Carries a free-turning magnet ball at the tip of a telescoping bar and slides inside a hollow cone. Datum: cone base centre, x toward the tip; positions with the ball forward.

- Ball: 12.7, centre at x = 52, free to turn.
- Rod end: 9 mm shank on y = −7.5, face at x = 19.5, with a 5 mm knurled spigot 5.3 long, melted in.
- Conical spring on y = 5: narrow end 9.53 outside, 0.75 wire, pressing at x = 21. Its coils nest when squeezed.
- Cone: stop shoulder at x = 25. Behind it a chamber 25 × 10.6 with round ends, plus a 15.6 bore on y = 5. Ahead, a way 10.8 × 6.6, its side edges at the shoulder rounded 1 mm; from x = 26.8 it widens on an 8.2 mm radius, to 16.4 × 6.6 at x = 33 and beyond. Nose radius 8.
- Travel in the cone: 15.7 mm back.
- Loads on the tip: 116 N push, 13.7 N pull.
- 60 a year, dry, up to 35 °C.

The rod is 7.5 mm off the ball's axis, so this piece is a crank. Printed flat and solid in PLA, it has ring, stem and plate all loaded along the layers.

The plate, 24.4 × 10 × 4 mm, slides in the chamber with 0.3 mm a side. A 15 mm disc backs the spring, and a 7.6 mm pilot, 1 mm high, centres its narrow end. A 1.5 mm boss meets the rod end. The worst section runs across the spigot hole: 116 × 7.5 / 21 mm³ = 41 MPa if the metal adds nothing. That is close to PLA's limit and needs a load test.

The stem is 9.6 × 6 mm and blends into the ring with 6 mm radii. The ring is 16 mm outside, on the nose's own radius. Its socket has 0.25 mm of play on the diameter, and the 12.1 mm mouth leaves a 0.3 mm lip that the ball snaps past when the ring is warm.

CAD program (build123d, mm):

```python
"""Magnet holder."""

from build123d import *

SEAT_PLAY = 0.15
SLIDE_PLAY = 0.2
FREE_PLAY = 0.3
LEAD_IN = 0.4
ROD_D = 9
ROD_OFFSET = 7.5
CONE_LENGTH = 60
NOSE_D = 16
SHOULDER_X = 25
BALL_D = 12.7
BALL_X = CONE_LENGTH - NOSE_D / 2
SPRING_NARROW_D = 9.53
SPRING_WIRE = 0.75
SPRING_Y = 5
PLATE_WIDTH, PLATE_HEIGHT, PLATE_THICKNESS, PLATE_DISC_D = 24.4, 10, 4, 15
PLATE_BACK = SHOULDER_X - PLATE_THICKNESS
ROD_BOSS = 1.5
STEM_WIDTH, STEM_HEIGHT, STEM_CHAMFER = 9.6, 6, 1
STEM_ROOT_R, RING_BLEND_R = 1, 6
SOCKET_MOUTH_D = 12.1  # a lip of 0.3 that the ball passes when the ring is warm
BALL_PLAY = 0.25  # on the diameter; pressed at its tip, the ring comes to bear on the ball before it cracks
SPRING_PILOT_D, SPRING_PILOT = SPRING_NARROW_D - 2 * (SPRING_WIRE + SLIDE_PLAY), 1
SPIGOT_D, SPIGOT_GRIP = 5, 0.02  # its diamond knurl stands 0.35 over this, and holds against pull and twist
UNDER = (Align.CENTER, Align.CENTER, Align.MAX)

with BuildPart() as holder:
    with BuildSketch(Plane.YZ.offset(PLATE_BACK)):  # plate
        SlotOverall(PLATE_WIDTH, PLATE_HEIGHT)
        with Locations((SPRING_Y, 0)):
            Circle(PLATE_DISC_D / 2)
    extrude(amount=PLATE_THICKNESS)
    chamfer(holder.edges().group_by(Axis.X)[0] + holder.edges().group_by(Axis.X)[-1], SLIDE_PLAY)
    with BuildSketch(Plane.YZ.offset(PLATE_BACK)):  # pilot inside the spring's narrow end; the coils nest round it
        with Locations((SPRING_Y, 0)):
            Circle(SPRING_PILOT_D / 2)
    extrude(amount=-SPRING_PILOT)
    chamfer(holder.edges().sort_by(Axis.X)[0], LEAD_IN)
    with BuildSketch(Plane.YZ.offset(PLATE_BACK)), Locations((-ROD_OFFSET, 0)):  # boss that the rod end bears on
        Circle(ROD_D / 2 - SEAT_PLAY)
    extrude(amount=-ROD_BOSS)
    with BuildSketch(Plane.YZ.offset(SHOULDER_X)) as stem:
        Rectangle(STEM_WIDTH, STEM_HEIGHT)
        chamfer(stem.vertices(), STEM_CHAMFER)
    extrude(amount=BALL_X - SHOULDER_X)
    with BuildSketch() as blends:  # of the stem into plate and ring
        with Locations((SHOULDER_X, 0)):
            Rectangle(BALL_X - SHOULDER_X, STEM_WIDTH, align=(Align.MIN, Align.CENTER))
            Rectangle(STEM_ROOT_R, NOSE_D, align=(Align.MAX, Align.CENTER))
        with Locations((BALL_X, 0)):
            Circle(NOSE_D / 2 - FREE_PLAY)
        fillet(blends.vertices().sort_by_distance((BALL_X - NOSE_D / 2, 0, 0))[:2], RING_BLEND_R)
        fillet(blends.vertices().sort_by_distance((SHOULDER_X, 0, 0))[:2], STEM_ROOT_R)
    extrude(amount=STEM_HEIGHT / 2 - STEM_CHAMFER, both=True)
    with BuildPart():  # ring, flush with the nose
        with Locations((BALL_X, 0, 0)):
            Sphere(NOSE_D / 2)
            Box(2 * NOSE_D, 2 * NOSE_D, STEM_HEIGHT, mode=Mode.INTERSECT)
    with Locations((BALL_X, 0, 0)):  # socket, and the mouth that the ball snaps through
        Sphere((BALL_D + BALL_PLAY) / 2, mode=Mode.SUBTRACT)
        Cylinder(SOCKET_MOUTH_D / 2, STEM_HEIGHT, align=UNDER, mode=Mode.SUBTRACT)
    with Locations(Pos(PLATE_BACK - ROD_BOSS, -ROD_OFFSET, 0) * Rot(0, -90, 0)):  # hole for the rod end's spigot
        CounterSinkHole((SPIGOT_D - SPIGOT_GRIP) / 2, SPIGOT_D / 2 + FREE_PLAY, ROD_BOSS + PLATE_THICKNESS + STEM_ROOT_R, 90)

result = holder.part
```
